Two gears of a small servo turn on one fixed steel pin, whose foot stands in a moulded plastic deck. The pin is too thin to be held by the plastic alone, so this part goes between them.

- Pin: 1.48 mm, hardened and ground, pressed in from above and held for good. Its end must stop 1.3 mm below the deck's top face, since its other end enters a second seat in the cover.
- Deck: 1.7 mm thick, with a plain through hole of 2.97 mm. Nothing may stand out below; a motor and a potentiometer's wires are there.
- The lower gear's end runs at 0.3 mm above the deck and must not rub on plastic.
- Side load at the pin's foot: about 70 N when the servo stalls.
- Needed: 30,000 a year.

The seat spreads the pin's load over more plastic. It bears on the deck at 3 mm across and over 1.3 mm of depth, down to its chamfer, where 70 N makes about 18 MPa on average; the bare pin would press twice as hard. Brass turns cleanly at this size, takes a knurl that holds in the plastic, and is a good running face for a steel gear.

It is a flanged cup. The flange, 4 x 0.3 mm, rests on the deck, sets the height of the gear and carries its thrust. The bore is blind and 1.6 mm deep, so its floor stops the pin 1.3 mm below the deck's face without a gauge. At 1.45 mm it grips the pin with 0.03 mm of interference, and a 0.2 mm countersink leads the pin in.

The whole cup is 1.9 mm long, which leaves a 0.3 mm floor and ends 0.1 mm short of the deck's underside. Its lower edge is chamfered to enter the hole.

CAD program (CadQuery, mm):

```python
"""Deck seat, drawn upside down: the flange's running face is z = 0, the deck's top face is z = 0.3, and the cup points to +z.

The outside is knurled to SEAT_D below the flange, and drawn plain.
"""

import cadquery as cq

LEAD_IN = 0.3
PIN_GRIP = 1.45
PIN_LEAD = 0.2
SEAT_D = 3
DECK_SEAT_L, DECK_SEAT_DEPTH, SEAT_FLANGE_D, SEAT_FLANGE_T = 1.9, 1.6, 4, 0.3


DECK_SEAT_PROFILE = [
    (SEAT_FLANGE_D / 2, 0), (SEAT_FLANGE_D / 2, SEAT_FLANGE_T), (SEAT_D / 2, SEAT_FLANGE_T),
    (SEAT_D / 2, DECK_SEAT_L - LEAD_IN), (SEAT_D / 2 - LEAD_IN / 2, DECK_SEAT_L)]


def blank(profile):
    """The turned piece, solid, from the radius and height of its outside."""
    return (
        cq.Workplane("XZ")
        .polyline([(0, 0), *profile, (0, profile[-1][1])])
        .close()
        .revolve(360, (0, 0, 0), (0, 1, 0))
    )


profile = DECK_SEAT_PROFILE
bore = PIN_GRIP
depth = DECK_SEAT_DEPTH

seat = (
    blank(profile)
    .faces("<Z")
    .workplane()
    .cskHole(bore, bore + 2 * PIN_LEAD, 90, depth)
)

result = seat
```
